A robot's wrist has an open pocket on each side, and both need a lid that takes knocks from workpieces. One design should serve both. Datum: the wrist's bending axis and the wrist's joint face; x runs backward, y across.

- The joint face runs from x −57 to 127 and y ±57 mm, with 48 mm corners. The pocket in it runs from x −41 to 117 and y ±41 mm.
- M4 threads, 9.5 mm deep: x −11 and 69, y ±50; x −51, y 0; x 121.5, y 0.
- A gasket takes up 0.8 mm.
- One side holds a belt drive. Its motor shaft, at x 94.5, ends 18 mm above the joint face.
- The other holds a coil of leads, within 39 mm of the axis and up to 17 mm high.
- IP54, spatter.
- 800 a year.

The lid must be stiff, hollow and the same for both sides. It is sand-cast in A356 and symmetrical about the wrist's long axis, so one pattern serves for all 800 a year.

The height follows from the motor shaft. The cover is 24 mm high with a 4 mm roof, which leaves 20 mm inside. With the gasket that makes 20.8 mm, or 2.8 mm over the shaft's end.

The 7 mm rim is as wide as the joint face, and only its underside is faced. The dome rises from it with sides sloped by 8°, which draw easily from the sand and turn a glancing knock aside.

The six screws sit in scallops 16 mm across, cut into the dome's foot, with their heads sunk 3 mm in the rim. The scallops give a driver room and shelter the heads. Inside, the core leaves metal round each scallop, so the wall isn't cut through.

The model, in build123d:

```python
"""Wrist cover. x and y are the brief's; z = 0 is the cover's faced underside, which the gasket holds 0.8 off the wrist's joint face, and z points away from the wrist."""

from collections import namedtuple
from functools import cache
from math import radians, sin, tan
from build123d import *

LEAD_IN = 0.5
PITCH = {3: 0.5, 4: 0.7, 5: 0.8, 6: 1, 8: 1.25, 10: 1.5, 12: 1.5, 13: 1, 14: 2, 16: 1.5, 32: 1.5}  # 12, 13, 16 and 32 are fine threads, as on glands and torch necks
CLEAR = {3: 3.4, 4: 4.5, 5: 5.5, 6: 6.6, 8: 9, 10: 11, 14: 15.5}
HEAD = {3: 5.5, 4: 7, 5: 8.5, 6: 10, 8: 13, 10: 16, 14: 21}
AXES = {"+X": (1, 0, 0), "-X": (-1, 0, 0), "+Y": (0, 1, 0), "-Y": (0, -1, 0), "+Z": (0, 0, 1), "-Z": (0, 0, -1)}


def face(normal, x=0, y=0, z=0, across=None):
    """A work plane that looks along an axis; its first direction is x, or y on planes that look along x."""
    return Plane((x, y, z), x_dir=AXES[across or ("+Y" if "X" in normal else "+X")], z_dir=AXES[normal])


def grid(us, vs):
    return [(u, v) for u in us for v in vs]


def both(size):
    return -size, size


def span(u0, u1, v0, v1, r=0):
    return [(u0, v0, r), (u1, v0, r), (u1, v1, r), (u0, v1, r)]


def inset(points, by):
    """A rounded rectangle about the origin, made smaller all round."""
    return [(u - (by if u > 0 else -by), v - (by if v > 0 else -by), r - by) for u, v, r in points]


def corners(points):
    """The corners (u, v, radius) of a closed outline, anticlockwise, each as start, middle, end and centre of its arc."""
    if sum(a[0] * b[1] - b[0] * a[1] for a, b in zip(points, points[1:] + points[:1])) < 0:
        points = points[::-1]
    found = []
    for before, here, after in zip(points[-1:] + points[:-1], points, points[1:] + points[:1]):
        p, r = Vector(*here[:2]), here[2] if len(here) > 2 else 0
        if not r:
            found.append((p, p, p, None))
            continue
        a, b = (Vector(*before[:2]) - p).normalized(), (Vector(*after[:2]) - p).normalized()
        half, inward = radians(a.get_angle(b)) / 2, (a + b).normalized()
        centre = p + inward * (r / sin(half))
        found.append((p + a * (r / tan(half)), centre - inward * r, p + b * (r / tan(half)), centre))
    return found


def outline(points):
    found, edges = corners(points), []
    for (start, middle, end, centre), following in zip(found, found[1:] + found[:1]):
        if centre is not None:
            edges.append(Edge.make_three_point_arc(start, middle, end))
        if (following[0] - end).length > 1e-5:
            edges.append(Edge.make_line(end, following[0]))
    return Face(Wire(edges))


def pad(points, on, amount, taper=0, mode=Mode.ADD):
    extrude(on * outline(points), amount, taper=taper, mode=mode)


def spun(profile, on=Plane.XY):
    """A profile of (radius, height) revolved about the plane's normal."""
    return Solid.revolve(Plane(on.origin, x_dir=on.x_dir, z_dir=-on.y_dir) * outline(profile), 360, Axis(on.origin, on.z_dir))


def turn(profile, on=Plane.XY, mode=Mode.ADD):
    revolve(Plane(on.origin, x_dir=on.x_dir, z_dir=-on.y_dir) * outline(profile), Axis(on.origin, on.z_dir), mode=mode)


CUT = Mode.SUBTRACT
Facing = namedtuple("Facing", "name on points above")
Pocket = namedtuple("Pocket", "name on points depth above", defaults=[0])
Seat = namedtuple("Seat", "name on d depth cored above fit lead_in", defaults=[0, 0, True, True])
LeadIn = namedtuple("LeadIn", "name on d")
Spigot = namedtuple("Spigot", "name on d depth out")
Holes = namedtuple("Holes", "name on at d depth kind through above point", defaults=["drill", False, 0, 140])


def drill_size(holes):
    return {"tap": round(holes.d - PITCH.get(holes.d, 0), 1), "ream": holes.d - 0.2}.get(holes.kind, holes.d)


def hole_depths(holes):
    """How deep the finished size goes, and how deep the drill's full diameter."""
    if holes.kind == "tap":
        thread = holes.depth + (2.2 * PITCH[holes.d] if holes.through else 0)
        return thread, thread + (0.5 if holes.through else 2 * PITCH[holes.d])
    full = holes.depth + (0.6 if holes.through else 0)
    return full, full + (1 if holes.kind == "ream" and holes.point == 140 else 0)


def machine(cuts):
    for cut in cuts:
        if isinstance(cut, Facing):
            pad(cut.points, cut.on, cut.above + 1, mode=CUT)
        elif isinstance(cut, Pocket):
            pad(cut.points, cut.on.offset(-cut.depth), cut.depth + cut.above + 1, mode=CUT)
        elif isinstance(cut, Spigot):
            r = cut.d / 2
            turn([(r - LEAD_IN - 1, 1), (r, -LEAD_IN), (r, -cut.depth), (cut.out / 2, -cut.depth), (cut.out / 2, 1)], cut.on, CUT)
        elif isinstance(cut, LeadIn):
            turn([(0, -2 * LEAD_IN), (cut.d / 2 - LEAD_IN, -2 * LEAD_IN), (cut.d / 2 + 2 * LEAD_IN, LEAD_IN), (0, LEAD_IN)], cut.on, CUT)
        elif isinstance(cut, Seat):
            r = cut.d / 2
            mouth = [(r, -LEAD_IN), (r + 2 * LEAD_IN, LEAD_IN), (0, LEAD_IN)] if cut.fit and cut.lead_in else [(r, cut.above + 1), (0, cut.above + 1)]
            turn([(0, -cut.depth), (r, -cut.depth), *mouth], cut.on, CUT)
        else:
            (full, drilled), r, core = hole_depths(cut), cut.d / 2, drill_size(cut) / 2
            tip = [(0, -full)] if cut.kind == "flat" else [(0, -drilled - core / tan(radians(cut.point / 2)))]
            pilot = [(core, -drilled), (core, -full)] if drilled > full else []
            hole = spun([*tip, *pilot, (r, -full), (r, cut.above + 0.2), (0, cut.above + 0.2)])
            add([cut.on.location * Pos(u, v) * hole for u, v in cut.at], mode=CUT)


def bolt_holes(name, on, at, thread, depth, sunk=0, above=0):
    """Clearance holes through a wall, counterbored if the heads are sunk."""
    heads = [Holes(name + ", heads", on, at, HEAD[thread] + (1 if thread < 14 else 2), sunk, "flat", above=above)] if sunk else []
    return [*heads, Holes(name, on.offset(-sunk), at, CLEAR[thread], depth - sunk, through=True)]


WRIST_OUTLINE = span(-57, 127, -57, 57, 48)
COVER_SCREWS = grid((-11, 69), both(50)) + [(-51, 0), (121.5, 0)]
COVER_RIM, COVER_HIGH, COVER_WALL, COVER_SCALLOP = 7, 24, 4, 16


@cache
def wrist_cover_outside():
    with BuildPart() as cover:
        pad(WRIST_OUTLINE, face("+Z", z=-2), COVER_RIM + 2, 2)
        fillet(cover.faces().sort_by(Axis.Z)[-1].edges(), 2.5)
        pad(inset(WRIST_OUTLINE, 10), face("+Z", z=4), COVER_HIGH - 4, 8)
        fillet(cover.edges(Select.NEW), 2.5)
        fillet(cover.faces().sort_by(Axis.Z)[-1].edges(), 7)
    return cover.part


@cache
def wrist_cover_core():
    with BuildPart() as core:
        pad(inset(WRIST_OUTLINE, 13.5), face("+Z", z=-2), COVER_HIGH - COVER_WALL + 2, 8)
        fillet(core.faces().sort_by(Axis.Z)[-1].edges(), 3)
        pad(inset(WRIST_OUTLINE, 13.5), face("-Z", z=-2), 20, 5)
        for u, v in COVER_SCREWS:
            turn([(0, -23), (COVER_SCALLOP / 2 + 4, -23), (COVER_SCALLOP / 2 + 3, -2), (COVER_SCALLOP / 2 + 4, COVER_HIGH), (0, COVER_HIGH)], face("+Z", u, v), CUT)
    return core.part


WRIST_COVER_CUTS = [Facing("joint face", face("-Z"), span(-60, 130, -60, 60), 2),
                    Holes("scallops", face("+Z", z=COVER_RIM), COVER_SCREWS, COVER_SCALLOP, 0, "flat", above=COVER_HIGH - COVER_RIM),
                    *bolt_holes("screws", face("+Z", z=COVER_RIM), COVER_SCREWS, 4, COVER_RIM, 3)]
outside = wrist_cover_outside()
cores = [wrist_cover_core()]
cuts = WRIST_COVER_CUTS

with BuildPart() as piece:
    add(outside)
    for core in cores:
        add(core, mode=CUT)
    machine(cuts)

result = piece.part
```
